Anodising insulates, yet every tube in a solar rack's frame must be earthed through the joint at each of its ends. We want one small part that makes the contact when the joint bolt is tightened, and that can't fall out before.

Take the tube's end as datum. The tube is 55 mm square outside with 3.5 mm walls. An M12 bolt crosses it 20, 24 or 30 mm from the end, through a 20 mm bush that never stands proud of the walls. The tube goes between two cheeks 56.5 mm apart and may sit at any angle to them. At the feet each cheek has an upright slot for the bolt, 13 mm wide, and the struts lean there by up to 33 degrees. The bolt clamps with 25 kN. The anodising is 15 microns thick.

The part is fitted at the factory and then travels to site with the tube. It stays outdoors for 25 years. A fault puts about 12 A through it. 96,000 a year, the same part at every end.

The gap leaves 1.5 mm in all, so the part must be thin, springy and harder than aluminium: 0.5 mm stainless strip. A progressive die pierces, folds and cuts it, which suits 96,000 a year.

It folds round the tube's wall like a paper clip. A 6 mm lip inside holds it, 46 mm wide in a 48 mm bore, so the bore centres it. A lip parallel to the leaf can't be trusted to hold: its gap would be 3.5 mm, the same as the wall, so only the teeth's 0.15 mm would be squeezed, and a wall thinner by that much would leave the part loose. So the lip is bent in to a gap of 3 mm at its narrowest, which still squeezes that thinner wall by 0.35 mm. Its last 1 mm is turned away to a gap of 4 mm, to lead in the wall and the teeth, 3.65 mm together. The rounded fold sits on the tube's end and leads it in between the cheeks.

The bolt passes through a slot 15 mm wide whose centres run from 20 to 30 mm, so one part fits every tube.

Four pierced teeth point up and four down, each 0.15 mm high, ten times the anodising. They stand 13 and 17 mm to either side of the bolt's line, clear of the bush. At the foot of the strut that leans most, one upward tooth lies over the cheek's slot, and the other three make the contact. Over the teeth the part measures 0.8 mm, which leaves 0.35 mm of play a side for assembly.

The model, in OpenSCAD:

```openscad
// Bonding washer. Bonds a tube to the cheek of a T-joint, post head or anchor plate. It is pushed over the tube's wall at the factory:
// its sprung lip, drawn free as it is off the tube, holds it there, and its fold seats on the tube's end, at y = 0, and leads it in between the cheeks.

$fn = 96;

TUBE_WALL = 3.5;
POST_FOOT = 30;
OUTER_STRUT_FOOT = 20;
BOND_L = 42;
BOND_W = 46;
BOND_T = 0.5;
BOND_LIP = 6;  // its lip is centred by the tube's bore
BOND_GAP = 3;  // between leaf and lip at the narrowest, before the wall springs it open
BOND_LEAD = 1;  // the lip's end, turned away to lead the wall in
BOND_SLOT = 15;
BOND_TOOTH_H = 0.15;
BOND_MIDDLE = (POST_FOOT + OUTER_STRUT_FOOT) / 2;
BOND_RANGE = POST_FOOT - OUTER_STRUT_FOOT;  // one slot suits every tube's end
BOND_TEETH_UP = [26, 8];    // pitch across and along the tube: clear of the bush,
BOND_TEETH_DOWN = [34, 8];  // and under the cheek, but for one or two at a strut's foot
CLIP_CORNER = 2;
TOOTH_D = 1.2;
eps = 0.01;

// Four places, at a pitch across and along the tube, about y = middle.
module grid(middle, pitch) {
    for (x = [-1, 1], y = [-1, 1])
        translate([x * pitch[0] / 2, middle + y * pitch[1] / 2, 0])
            children();
}

// Pierced collars that bite through the anodising: four up, four down, about y = middle.
// They are raised on the leaf given as child.
module teeth(middle, teeth_up, teeth_down, thickness, height) {
    difference() {
        union() {
            children();
            grid(middle, teeth_up)
                translate([0, 0, thickness - eps])
                    cylinder(d = TOOTH_D + thickness, h = height + eps);
            grid(middle, teeth_down)
                translate([0, 0, -height])
                    cylinder(d = TOOTH_D + thickness, h = height + eps);
        }
        for (pitch = [teeth_up, teeth_down])
            grid(middle, pitch)
                translate([0, 0, -height - eps])
                    cylinder(d = TOOTH_D, h = thickness + 2 * height + 2 * eps);
    }
}

// Flat outline from the fold at y = 0, with its far corners rounded.
module tab(length) {
    hull() {
        translate([-BOND_W / 2, 0])
            square([BOND_W, length - CLIP_CORNER]);
        for (x = [-1, 1])
            translate([x * (BOND_W / 2 - CLIP_CORNER), length - CLIP_CORNER])
                circle(CLIP_CORNER);
    }
}

module leaf() {
    linear_extrude(BOND_T)
        difference() {
            tab(BOND_L);
            hull()
                for (y = [-1, 1])
                    translate([0, BOND_MIDDLE + y * BOND_RANGE / 2])
                        circle(d = BOND_SLOT);
        }
}

// Half a turn around the tube's end, running eps into the leaf and the lip.
module fold() {
    inner = TUBE_WALL / 2;
    outer = inner + BOND_T;
    step = 360 / $fn;
    translate([0, 0, -TUBE_WALL / 2])
        rotate([90, 0, 90])
            linear_extrude(BOND_W, center = true)
                polygon(concat(
                    [[eps, outer]],
                    [for (a = [90 : step : 270]) outer * [cos(a), sin(a)]],
                    [[eps, -outer], [eps, -inner]],
                    [for (a = [270 : -step : 90]) inner * [cos(a), sin(a)]],
                    [[eps, inner]]
                ));
}

// Bent in from the fold to its narrowest gap, then turned away at 45 degrees.
module lip() {
    bend = [BOND_LIP - BOND_LEAD, -BOND_GAP - BOND_T / 2];
    turn = BOND_LEAD - BOND_T / 2;
    intersection() {
        translate([0, 0, -2 * TUBE_WALL])
            linear_extrude(2 * TUBE_WALL)
                tab(BOND_LIP);
        rotate([90, 0, 90])
            linear_extrude(BOND_W, center = true) {
                hull() {
                    translate([0, -TUBE_WALL - BOND_T])
                        square([eps, BOND_T]);
                    translate(bend)
                        circle(d = BOND_T);
                }
                hull()
                    for (d = [0, turn])
                        translate(bend + [d, -d])
                            circle(d = BOND_T);
            }
    }
}

module washer() {
    teeth(BOND_MIDDLE, BOND_TEETH_UP, BOND_TEETH_DOWN, BOND_T, BOND_TOOTH_H)
        leaf();
    fold();
    lip();
}

washer();
```
